Design the iron core of a small pump motor. It leads the field of two coils to a magnet that turns inside a closed plastic well, at 3,000 rpm on 50 Hz.

Datum: the front wall inside the motor's housing; z runs back from it along the magnet's axis, in mm.

- Magnet: 13 across, z 0 to 20, magnetised across its diameter.
- Well round it: 16.8 outside, to z 24.5, then a 7 mm boss to z 28.5.
- Two coils side by side, one on each side of the axis: each 20.5 wide and 27 long, on a former with an opening of 8.4 x 16.4. They arrive wound. Each has 3,000 turns and takes 115 V.
- Housing: 56 x 41 inside, 68 deep, later filled with resin.

At rest the magnet must park a few degrees off the field's line, or it will not start. 20,000 a year.

Wound coils must slide on, so the core is an open U: two legs of 8 x 16 mm, 21 mm between centres, joined by an 8 mm bridge. The coils then sit 0.5 mm apart. At 64 mm long it leaves 4 mm for resin behind it.

It is a stack of 32 stamped sheets of M400-50A, each 0.5 mm, interlocked in the die. Thin sheets keep eddy losses down. Under a coil the peak field is 115 / (4.44 x 50 x 3,000 x 0.000128 m²) = 1.35 T.

Round the well the legs are cut back to 17.5 mm apart, over 25.5 mm, which clears the plastic by 0.35 mm a side. This leaves them 5.75 mm thick there. Leakage lowers the flux that reaches this part, but saturation should be measured.

Two horns remain at diagonally opposite corners, each four sheets high. They make the gap uneven, so the magnet parks an estimated 3 degrees off the field. The die must stamp three sheet shapes: 24 plain, four with a horn on the left leg and four with a horn on the right. It cannot turn a sheet over, so each leg has its own cut-back punch that can be switched off.

CAD program (OpenSCAD, mm):

```openscad
// Stator. Here z = 0 is the outer face of the 2 mm front wall; the brief's datum lies at z = -2, and the core runs back from it toward -z.

$fn = 96;

WALL = 2;
WELL_DEPTH = 24.5;
STATOR_L = 64;
LEG_X = 10.5;
LEG_W = 8;
STACK = 16;
POLE_STEP = [17.5, 12];
CORNER_R = 3;
eps = 0.01;

// U of the lamination, its open end at y = 0 and its yoke at the bottom
module lamination() {
    width = 2 * LEG_X + LEG_W;
    gap = 2 * LEG_X - LEG_W;

    difference() {
        hull() {
            translate([-width / 2, -LEG_W])
                square([width, LEG_W]);
            for (side = [-1, 1])
                translate([side * (width / 2 - CORNER_R), -STATOR_L + CORNER_R])
                    circle(r = CORNER_R);
        }
        translate([-gap / 2, -STATOR_L + LEG_W])
            square([gap, STATOR_L - LEG_W + eps]);
    }
}

// cut back round the well but for two opposite horns, which park the rotor about 3 degrees off the field so that it starts
module pole_cut() {
    square(POLE_STEP, center = true);
    for (turn = [0, 180])
        rotate(turn)
            square([POLE_STEP[0] / 2, STACK]);
}

module stator() {
    translate([0, 0, -WALL])
        difference() {
            rotate([90, 0, 0])
                linear_extrude(height = STACK, center = true)
                    lamination();
            translate([0, 0, -WELL_DEPTH - 1])
                linear_extrude(height = WELL_DEPTH + 1 + eps)
                    pole_cut();
        }
}

stator();
```
